Four joints of a tracked robot each need this gearbox housing: 40 a year, working in dust and grit. Datum: the wheel's axis is x, and the worm lies along y.

- Wheel: 56 mm across. Its bearings sit in lids with 57.46 mm spigots and M3 screws at y ±27, z ±19.
- Worm: axis at z = -36.5, in two 12 x 28 x 8 bearings between y = -28 and +30. Thrust 1.84 kN.
- Motor adapter: on the face y = 32, with a 28 mm spigot and M3 screws in a 27 mm square round the worm.
- It must mount in three ways: in a tube 27 mm square inside, starting at y = 32, centred on z = 0, with 4 mm pins along z and M4 screws along x, both 8 and 23 mm in; on a bar at z = -53.5, in a notch 34.2 mm wide, by M3 screws at x ±13.5, y 4.7; or by its +x side, with M3 screws in that side's four lid threads, and 4 mm dowels at y ±20, z 26.
- Torque: 46 N m about x.

Three mountings in one piece ask for a solid block, so it is milled from 6061-T6 billet in four set-ups. A casting would need a pattern that 40 a year can't repay.

The notch limits the width to 34 mm. The 28 mm worm bore then has 3 mm of wall on either side and 3 mm below. It is bored from the motor's end in one pass, so both bearings line up. It stops at y = -28, where the far bearing's outer ring seats.

The wheel's bore is 57.5 mm and goes right through. Both sides have the same lid threads, so one kind of lid fits either side.

For the tube there is a tenon 26.7 mm square and 30 mm long, which leaves 0.15 mm all round for epoxy. It is bored to 16 mm. At a pin hole, 46 N m over about 34,000 mm⁴ gives 18 MPa. Two dowel holes in one side take the torque when the housing hangs by that face.

CAD program (build123d, mm):

```python
"""Worm housing."""

from build123d import *

LEAD_IN = 0.5
BEARINGS = {"6902": (15, 28, 7), "6900": (10, 22, 6), "6800": (10, 19, 5), "6804": (20, 32, 7), "7001": (12, 28, 8)}
DOWEL, DOWEL_DEPTH = (4, 12), 7
DOWEL_HOLES = (DOWEL[0] - 0.02, DOWEL[0] + 0.05)  # where it is pressed in, and in the piece that slips over it
WORM_MODULE, WHEEL_TEETH, WORM_PD = 2, 25, 23
WORM_DROP = (WORM_MODULE * WHEEL_TEETH + WORM_PD) / 2
WORM_FAR = -28
WHEEL_OD = 56
BOX_W, BOX_R, BOX_CORNER = 34, 32, 16
BOX_DEPTH = WORM_DROP + BOX_W / 2
BOX_BORE = WHEEL_OD + 1.5
BOX_FEET = [(13.5, 4.7), (-13.5, 4.7)]
LID_PITCH = (54, 38)
TUBE, TUBE_WALL, TENON_L, TENON_SCREWS = 30, 1.5, 30, (8, 23)
TENON, TENON_LEAD, TENON_BORE = TUBE - 2 * TUBE_WALL - 0.3, 1, 16
TENON_PIN = 4
BOX_DOWELS = [(20, 26), (-20, 26)]  # they take the torque of a housing that is screwed on by its side
ADAPTER_SCREWS = 27
X, Y, Z = Vector(1, 0, 0), Vector(0, 1, 0), Vector(0, 0, 1)
DOWN = (Align.CENTER, Align.CENTER, Align.MAX)


def corners(dx, dy, centre=(0, 0)):
    return [(centre[0] + i * dx / 2, centre[1] + j * dy / 2) for i in (1, -1) for j in (1, -1)]


def top(z):
    return Plane.XY.offset(z)


def holes(face, points, d, depth, sink=0, counterbore=None):
    """Holes into the face that lies on this plane, with a 90 degree countersink or a counterbore (diameter, depth)."""
    with Locations(*[face.location * Pos(*p) for p in points]):
        Cylinder(d / 2, depth, align=DOWN, mode=Mode.SUBTRACT)
        if sink:
            Cone(d / 2, sink / 2, (sink - d) / 2, align=DOWN, mode=Mode.SUBTRACT)
        if counterbore:
            Cylinder(counterbore[0] / 2, counterbore[1], align=DOWN, mode=Mode.SUBTRACT)


def facing(origin, normal, x_dir):
    return Plane(origin=origin, x_dir=x_dir, z_dir=normal)


LID_SCREWS = corners(*LID_PITCH)
WORM_SEAT, WORM_RELIEF = BEARINGS["7001"][1], 20


def housing_features():
    """Tenon for the tube, wheel room, worm bore and tapped holes."""
    with BuildPart(mode=Mode.PRIVATE) as tenon:
        with BuildSketch(Plane.ZX.offset(BOX_R)):
            RectangleRounded(TENON, TENON, 2)
        extrude(amount=TENON_L)
        chamfer(tenon.edges().group_by(Axis.Y)[-1], TENON_LEAD)
    add(tenon.part)
    holes(facing((0, BOX_R + TENON_L, 0), Y, X), [(0, 0)], TENON_BORE, TENON_L)
    holes(top(TENON / 2), [(0, BOX_R + s) for s in TENON_SCREWS], TENON_PIN, TENON)
    for way in (1, -1):
        side = facing((way * BOX_W / 2, 0, 0), X * way, Y)
        holes(side, [(0, 0)], BOX_BORE, BOX_W / 2, sink=BOX_BORE + 2 * LEAD_IN)
        holes(side, LID_SCREWS, 3, 10)
        holes(side, [(BOX_R + s, 0) for s in TENON_SCREWS], 4, BOX_W / 2)
    end = facing((0, BOX_R, -WORM_DROP), Y, X)
    holes(end, [(0, 0)], WORM_SEAT, BOX_R - WORM_FAR, sink=WORM_SEAT + 0.6)
    holes(end, [(0, 0)], WORM_RELIEF, BOX_R - WORM_FAR + 1)
    holes(end, corners(ADAPTER_SCREWS, ADAPTER_SCREWS), 3, 8)


with BuildPart() as housing:
    with BuildSketch(Plane.YZ) as outline:
        Polygon((-BOX_R, -BOX_DEPTH), (BOX_R, -BOX_DEPTH), (BOX_R, BOX_R), (-BOX_R, BOX_R), align=None)
        fillet(outline.vertices().group_by(Axis.Y)[-1], BOX_CORNER)
        fillet(outline.vertices().group_by(Axis.Y)[0].sort_by(Axis.X)[0], 3)
    extrude(amount=BOX_W / 2, both=True)
    housing_features()
    holes(facing((0, 0, -BOX_DEPTH), -Z, -X), BOX_FEET, 3, 8.5)
    holes(facing((BOX_W / 2, 0, 0), X, Y), BOX_DOWELS, DOWEL_HOLES[0], DOWEL_DEPTH, sink=DOWEL_HOLES[0] + 0.6)

result = housing.part
```
